Right half of a walking toy's gearbox. Datum: crankshaft axis at the joint; u outward, y backward, z up; places as (y, z).

- Other half: three 2.3 mm screws at (3, -15), (-15.6, -3), (-15.6, 33.8); its sockets take 4.6 mm posts ending 7.4 mm beyond the joint.
- Crankshaft: 3 mm journal, shoulder at u 8.1.
- Gear pins, 2 mm, end at u 8.5: (0, 18.2) and (-8, 10.2). Their gears end at u 0.6 and 4.6.
- Motor at (0, 29.7): 20 x 15 mm can to u 25.5, then a 10 mm boss; tags ±7.5 mm in y.
- Two leg rods along y at u 19.2, z ±12.5: 3.5 mm, knurled to 3.65 in front under a 5.5 mm head, which the torso traps. The leg, 10.4 mm long, slides ±4 mm.
- Push rod, 5.4 x 2.6 mm, slides ±3 mm upright at y -16 outside the case; its round-ended yoke about the crankshaft is 23.3 mm long in y and 16.9 mm high.
- Torso ribs at u 8.7 hold it within y -20.8 to 13, z -20.3 to 39.1.
- Load: 67 N at the foot, 81 mm below.
- 100,000 a year.

The leg's load enters at the rods, far outside the gears, so the case must be both housing and bracket. I mould it in ABS as an 11 mm deep box with 1.5 mm walls.

Four lugs carry the rods. Each grows from 6.6 mm high at its tip to about 8.5 mm at its root, on the side away from the crank. The front bores are 3.61 mm and grip the knurl; the rear ones, 3.65 mm, only seat the rod.

The journal runs in a 3.1 mm bore. Blind 2.02 mm holes hold the gear pins, in bosses that end 0.2 mm from the gears.

The motor's pocket is 20.1 x 15.1 mm at its closed end, with a 10.15 mm hole for the boss and two windows for the tags. Two outside ribs guide the push rod with 0.35 mm of play. Tabs above and below stand outside the torso's ribs and stop the case moving sideways. Three long posts reach into the other half.

The part in build123d (millimetres):

```python
"""Gearbox right. The origin is the brief's datum; x points toward the other half, so u is -x."""

import math
from itertools import accumulate
from build123d import *

X, Y, Z = Vector(1, 0, 0), Vector(0, 1, 0), Vector(0, 0, 1)
SIDES = (1, -1)  # left, right
CUT = Mode.SUBTRACT
LEAST_DRAFT = 0.6
DRAFT = 0.7
PILOT_D = 1.8
BOSS_D = 4.6
SEAT = 1.5
PIN_D = 2.0
PIN_SHORT = 18
MODULE = 0.5
MOTOR_TEETH, FIRST_TEETH, SECOND_TEETH, OUTPUT_TEETH = 8, (38, 9), (36, 10), 42  # compound gears: wheel, pinion
TRAIN_ANGLES = (128, 45, 90)  # crank to second gear, to first gear, to motor
TRAIN_STEPS = [MODULE * n / 2 for n in (OUTPUT_TEETH + SECOND_TEETH[1], SECOND_TEETH[0] + FIRST_TEETH[1], FIRST_TEETH[0] + MOTOR_TEETH)]
SECOND_AT, FIRST_AT, MOTOR_AT = accumulate((Vector(0, d, 0).rotate(Axis.X, a) for d, a in zip(TRAIN_STEPS, TRAIN_ANGLES)), lambda a, b: a + b)
PINION_W = 4.6
MOTOR_X = -0.5
FIRST_X = 4
SECOND_X = 0.4
MOTOR_D = 20
MOTOR_FLAT = 15
MOTOR_L = 25
MOTOR_TAG_Y = 7.5
JOURNAL_D = 3
SHAFT_RUN = 0.1
CASE_X, CASE_WALL, END_PLAY, BEARING_X, BEARING_D = 11, 1.5, 0.2, 8.3, 6.4
CASE_FRONT, CASE_BACK, CASE_BOTTOM, CASE_TOP = -20.6, 12.8, -20, 38.8
CASE_SCREWS, CASE_SEAT_X = ((3, -15), (-15.6, -3), (-15.6, 33.8)), 8.9
CASE_IN, CASE_TAB_W = CASE_X - CASE_WALL, 16
ROD_T = 2.6
ROD_W = 5.4
ROD_Y = -16
GUIDE_X, GUIDE_Z, LUG_Y, LUG_T, LUG_H, LUG_ROOT = 19.2, 12.5, 11, 3, 7, 8.6
GUIDE_PRESS = 3.61
GUIDE_RUN = 3.65


def pin(at, way, d, length, draft=DRAFT):
    """A round post or hole: d across at its tip, widening along way."""
    plane = Plane(Plane(at, z_dir=way).location * Rot(0, 0, 37))
    if not draft:
        return Solid.make_cylinder(d / 2, length, plane)
    return Solid.make_cone(d / 2, d / 2 + length * math.tan(math.radians(draft)), length, plane)


def slab(at, way, across, w, h, length, draft=DRAFT):
    """A rib or pocket: w (along across) by h at its tip, widening along way."""
    grow = length * math.tan(math.radians(draft))
    place = Plane(at, x_dir=across, z_dir=Vector(across).cross(Vector(way))).location * Pos(-w / 2, 0, -h / 2)
    return place * (Solid.make_wedge(w, length, h, -grow, -grow, w + grow, h + grow) if draft else Solid.make_box(w, length, h))


def prism(face, way, start, end):
    """An outline carried along way, between two distances from its own plane."""
    return Solid.extrude(Pos(way * start) * face, way * (end - start))


def pilot(mouth, way, depth, d=PILOT_D):
    """The hole that a tapping screw cuts its thread in; it has its size 4 below the mouth."""
    tip = d - 2 * (depth - 4) * math.tan(math.radians(LEAST_DRAFT))
    return pin(Vector(mouth) + way * depth, -way, tip, depth + 1, LEAST_DRAFT)


def turned(points, axis=Axis.Z):
    """A body of revolution through (radius, height) corners; a third number rounds that corner."""
    with BuildPart() as part:
        with BuildSketch(Plane((0, 0, 0), x_dir=Y if axis == Axis.X else X, z_dir=(Y if axis == Axis.X else X).cross(axis.direction))) as profile:
            with BuildLine():
                Polyline(*[p[:2] for p in points], close=True)
            make_face()
            for r, h, radius in (p for p in points if len(p) > 2):
                fillet(profile.vertices().sort_by_distance((r, h, 0))[0], radius)
        revolve(axis=axis)
    return part.part


def bore(d, z0, z1, lead=0.25):
    """A through hole with a lead-in at each mouth."""
    return turned([(0, z0), (d / 2 + lead, z0), (d / 2, z0 + lead), (d / 2, z1 - lead), (d / 2 + lead, z1), (0, z1)])


def case_outline(inset=0):
    corner = inset * 0.45
    with BuildSketch() as outline:
        Polygon((CASE_BACK - inset, CASE_BOTTOM + inset), (CASE_BACK - inset, CASE_TOP - inset), (CASE_FRONT + inset, CASE_TOP - inset),
                (CASE_FRONT + inset, CASE_BOTTOM + 9 + corner), (CASE_FRONT + 7 + corner, CASE_BOTTOM + inset), align=None)
        fillet(outline.vertices(), 2.5 - inset)
    return outline.sketch


def case_box(side, inset, depth):
    """One half of the case as a drafted box, from its seam outward."""
    face = (Plane.YZ * case_outline(inset)).face()
    return Solid.extrude_taper(face if side > 0 else -face, X * side * depth, DRAFT)


def motor_sleeve(grow, x0, x1):
    """The motor's outline, grown at x0 and widening toward x1."""
    at, way = MOTOR_AT + X * x0, X * math.copysign(1, x1 - x0)
    return pin(at, way, MOTOR_D + 2 * grow, abs(x1 - x0), LEAST_DRAFT) & slab(at, way, Y, 30, MOTOR_FLAT + 2 * grow, abs(x1 - x0), LEAST_DRAFT)


def guide_lugs(side):
    return [Vector(side * GUIDE_X, y * LUG_Y, z * GUIDE_Z) for y in SIDES for z in SIDES]


def guide_lug(at, out):
    """A lug that widens toward its root, on the side away from the push rod's yoke."""
    tip, up, length = at + out * (LUG_H / 2 - 0.2), Z * math.copysign(1, at.Z), GUIDE_X + LUG_H / 2 - CASE_X + 0.3
    root = tip - out * length - up * LUG_H / 2
    outline = Face(Wire.make_polygon([tip - up * (LUG_H / 2 - 0.2), tip + up * (LUG_H / 2 - 0.2), root + up * LUG_ROOT, root]))
    return prism(outline, Y, -LUG_T, LUG_T) & slab(tip, -out, Y, LUG_T - 0.2, 3 * LUG_H, length, LEAST_DRAFT)


def lug_bore(at):
    """The front lug grips a rod's knurl until the torso traps its head; the rear one only seats it."""
    return GUIDE_PRESS if at.Y < 0 else GUIDE_RUN


def case_half(side):
    out = X * side
    with BuildPart() as half:
        add(case_box(side, 0, CASE_X))
        # Tabs that stand outside the torso's ribs
        for z, way in ((CASE_TOP, 1), (CASE_BOTTOM, -1)):
            add(slab(out * CASE_X + Z * (z + way * 0.5), -out, Y, CASE_TAB_W, 5, CASE_WALL, 0))
            add(slab(Z * (z - way * 0.55), out, Y, CASE_TAB_W + 1, 1.2, CASE_X - 0.5))
        add(case_box(side, CASE_WALL, CASE_IN), mode=CUT)
        # Lugs of the legs' guide rods, and the ribs that guide the push rod
        add([guide_lug(at, out) for at in guide_lugs(side)])
        add([pin(at - Y * 2, Y, lug_bore(at), 4, 0) for at in guide_lugs(side)], mode=CUT)
        add([slab((side * (CASE_X + ROD_T), ROD_Y + s * (ROD_W + 0.35 + CASE_WALL) / 2, 20.2), -out, Y, CASE_WALL, 20.4, ROD_T + 0.5, LEAST_DRAFT) for s in SIDES])
        # Bearing of the crankshaft
        add(pin(out * BEARING_X, out, BEARING_D, CASE_X - BEARING_X - 0.5))
        add(Plane.YZ.location * bore(JOURNAL_D + SHAFT_RUN, *sorted((side * BEARING_X, side * CASE_X)), 0.15), mode=CUT)
    return half.part


end, boss = MOTOR_X - MOTOR_L - END_PLAY, CASE_SEAT_X - SEAT
stops = ((FIRST_AT, FIRST_X - PINION_W - END_PLAY), (SECOND_AT, SECOND_X - PINION_W - 0.4 - END_PLAY))
with BuildPart() as case:
    add(case_half(-1))
    # Pocket of the 130 motor, with a seat for its end bell and windows for its tags
    add([motor_sleeve(1.4, end - CASE_WALL, -CASE_X + 0.5), motor_sleeve(1.4, -2, -CASE_X + 0.5) & case_box(-1, 0.5, CASE_X)])
    add([pin(at + X * x, -X, d, CASE_X - 0.5 + x) for (at, x), d in zip(stops, (BOSS_D + 1, BOSS_D))])
    add([pin((boss, y, z), -X, BOSS_D, boss + CASE_X - 0.5, LEAST_DRAFT) for y, z in CASE_SCREWS])
    add([motor_sleeve(0.05, end, 1), pin(MOTOR_AT + X * (end + 1), -X, 10.15, 4, 0)], mode=CUT)
    add([slab(MOTOR_AT + X * (end + 1) + Y * s * MOTOR_TAG_Y, -X, Y, 2, 3.6, 4, 0) for s in SIDES], mode=CUT)
    add([pin(at + X * (CASE_IN - PIN_SHORT), X, PIN_D + 0.02, 9, LEAST_DRAFT) for at, x in stops], mode=CUT)
    add([pilot((boss, y, z), -X, boss + CASE_IN - 1) for y, z in CASE_SCREWS], mode=CUT)

result = case.part
```
